- What it does: gives a rubber lip seal a lasting track on an aluminium motor shaft.
- Shaft: seat of 30.01 mm, js6. Top speed 2,000 rpm.
- Datum: the front face of the shaft's ball bearing. The new part stops against its inner ring, 33.8 mm outside; the shield beyond stands back 0.3 mm.
- Seal: 35 × 42 × 4 mm. Its lip runs 4 to 4.5 mm in front of the datum, and it is fitted from the front after this part.
- A gear component begins 7.5 mm in front of the datum.
- Grease on one side, a dry motor on the other; starts from 5 °C.
- It must turn with the shaft and let no grease through underneath.
- Needed: 600 a year.

At 2,000 rpm a 35 mm track passes the lip at 3.7 m/s, which would wear a groove in bare aluminium. I use a separate ring of 100Cr6, turned, hardened to 60 HRC and plunge ground.

The seal and the shaft fix 35 mm outside and 29.99 mm inside, which leaves a stiff 2.5 mm wall. A length of 6.5 mm puts the lip well inside the track and stays 1 mm short of the gear.

The bore is held to JS5, so the press fit has 0.009 to 0.031 mm of interference. Aluminium shrinks more than steel in the cold: from 20 to 5 °C the fit loses about 0.005 mm, so it stays tight. Edges broken by 0.3 mm lead the ring onto the shaft. They are too small to lead the lip onto the ring: the front edge starts at 34.4 mm, and a relaxed lip is usually 1 mm or more under its 35 mm track. The seal must therefore go on over a thin, smooth fitting sleeve with a tapered nose, slipped over the ring's front end, or the edge may nick the lip.

CAD program (build123d, mm):

```python
"""Large seal sleeve."""

import math
from collections import namedtuple
from types import SimpleNamespace
from build123d import *

Ring = namedtuple("Ring", "circle count start")  # a bolt circle: diameter, holes, angle of the first
RING_W = 4  # joint rings
CLOSE_FIT = 0.01  # the bore is made so much under 30 mm, for the press fit
LEAD = 0.5  # lead-in chamfer
BREAK = 0.3  # broken edge
TUBE_WALL = 3
PILOT_SEAT = 2
GEAR_PILOT, COLLAR_WALL = 4, 1.5  # length of the collar and the two spigots that centre the gear; wall of the collar
CORD_W = 1.5
BOSS_SEAT = 2
CROWN_T = 4.5
SEAL_W, SEAL_WEB, SLEEVE_L, BEARING_W, TUBE_BEARING_W = 4, 1, 6.5, 7, 4
SPRING_H = 1.5
SPRING_LIP = 1
WAVE_M = 2.5
WAVE_SEAT = 2.5
WAVE_WEB = 3
HOLDER_FLOOR = 3
ROTOR_OVER = 2
SHOULDER_W = 1
PLATE_T = 6
LEVER_W = 4
DOG_L = 2.5
TAIL_L = 9
TRACK_T = 1.5
HUB_GAP = 0.5
HUB_T = 4.5
READ_HEAD, READ_GAP = (4, 9, 3), 0.5  # size, air gap
WINDOW_W = 12
BOARD_T = 1.6
CLIP_REACH = 10


def cartridge_sizes(**given):
    """Adds the heights of a cartridge to its sizes: z = 0 is the seat of its flange, and the output looks up."""
    s = SimpleNamespace(**given)
    s.face_bolts, s.tube_bolts, s.face_pin = Ring(s.circle, 8, 22.5), Ring(s.circle, 8, 10), Ring(s.circle, 1, 0)
    s.output_pin = Ring(s.output_bolts.circle, 1, 90)
    s.leg = s.bend - RING_W / 2
    s.spline_top = s.deck + s.spline_w
    s.cup_top = s.deck + s.cup_l
    s.race_z = s.cup_top - BOSS_SEAT
    s.race_top = s.race_z + s.race_w
    s.output = s.race_top + s.rise
    s.crown = s.output + CROWN_T
    s.collar, s.collar_top, s.rebate = s.spline_d + 2 * COLLAR_WALL, s.deck + GEAR_PILOT, s.pilot + 2 * CORD_W
    s.holder_z = s.deck + WAVE_SEAT + WAVE_WEB
    s.tube_seal_z = s.holder_z + HOLDER_FLOOR + WAVE_M + LEAD
    s.tube_sleeve_z = s.tube_seal_z + LEAD
    s.seal_top = s.deck - PILOT_SEAT
    s.front_top = s.seal_top - SEAL_W - SEAL_WEB
    s.wall_z = s.front_top - BEARING_W + 1
    s.stack_top = s.wall_z - 1 - s.winding
    s.stack_z = s.stack_top - s.stack
    s.rear_top = s.stack_z - ROTOR_OVER - SHOULDER_W
    s.plate_z = s.rear_top - BEARING_W - SPRING_H - SPRING_LIP
    s.plate_top = s.plate_z + PLATE_T
    s.neck_end = s.rear_top - BEARING_W - LEAD - DOG_L
    s.tail_end = s.neck_end - TAIL_L
    s.tube_bearing_z = s.tail_end - LEAD - TUBE_BEARING_W
    s.brake_z = s.plate_z - s.brake_l
    s.track_top = s.brake_z - HUB_GAP - HUB_T
    s.track_z = s.track_top - TRACK_T
    s.board_z = s.track_z - READ_GAP - READ_HEAD[2]
    s.tube_end = s.board_z - 2 * BOARD_T
    s.plate_d = s.brake_d + 16
    s.barrel, s.jacket = s.plate_d + 2 * TUBE_WALL, s.stator + 7
    s.brake_bolts, s.carrier_bolts = Ring(s.brake_d - 5, 3, 0), Ring(s.plate_d - 5.5, 3, 0)
    s.neck, s.flats, s.tail = s.shaft - 1, s.shaft - 4, s.shaft - 5
    s.hub, s.hub_seat, s.hexagon, s.corners = s.tube_bearing + 4, s.tube_bearing + 3, s.tube_bearing + 4.5, s.brake_bore - 1
    s.lever_swing = round(math.degrees(math.asin(WINDOW_W / s.plate_d) - math.asin(LEVER_W / s.plate_d)), 2)
    s.lead_r = (s.stator / 2 - s.stator_rim + s.stator_bore / 2 + 1.3) / 2
    s.clip_holes = [(way * s.clip_r, way * CLIP_REACH) for way in (1, -1)]
    return s


LARGE = cartridge_sizes(
    name="Large", d=120, bend=70, scoop=114, waist=72,  # tube, bend radius; the cap's edge: its radius, and its lowest point from the bend's centre
    spigot=112, circle=101, throat=93, deck=8,
    gear=25, teeth_d=63.5, spline_d=85, spline_w=10, pilot=66, cup_l=32, boss=40, boss_t=5,
    gear_bolts=Ring(75, 12, 0), gear_m=4, gear_sink=5, cup_bolts=Ring(31, 8, 0), cup_m=5, cup_pins=Ring(31, 4, 22.5), cup_pin=(4, 10), wave_bolts=Ring(25.5, 4, 45),
    race_d=85, race_inner=62, race_w=13, rise=2, output_bolts=Ring(48, 12, 15), bell=87, clip_r=35,
    stator=85, stator_bore=63, stator_rim=2.2, stack=13, winding=5.5, rotor_bore=51, torque=1.4, amps=9.2, peak_torque=3.9, lead_awg=16,
    shaft=30, bearing=42, sleeve=35, seal=42, spring_bore=35, spring_t=0.5, tube=20, bore=17, tube_bearing=27,
    dish=35, tube_sleeve=22, tube_seal=32,
    brake_d=70, brake_l=14, brake_bore=35)


def half_section(*corners):
    """The sketch of a turned piece: corners as (diameter, z) or (diameter, z, chamfer); a negative chamfer is a radius."""
    with BuildSketch(Plane.XZ, mode=Mode.PRIVATE) as section:
        with BuildLine():
            Polyline(*[(c[0] / 2, c[1]) for c in corners], close=True)
        make_face()
        for d, z, size in (c for c in corners if len(c) == 3):
            corner = section.vertices().sort_by_distance((d / 2, z, 0))[0]
            chamfer(corner, size) if size > 0 else fillet(corner, -size)
    return section.sketch


def annulus(outer, inner, z0, z1, edge=None):
    """The half section of a plain ring."""
    return half_section(*[(d, z, edge) if edge else (d, z) for d, z in ((inner, z0), (outer, z0), (outer, z1), (inner, z1))])


def plain_ring(outer, inner, width, edge=None):
    with BuildPart() as ring:
        revolve(annulus(outer, inner, 0, width, edge), Axis.Z)
    return ring.part


s = LARGE
stock = 0

result = plain_ring(s.sleeve + 2 * stock, s.shaft - CLOSE_FIT - 2 * stock, SLEEVE_L, BREAK + stock)
```
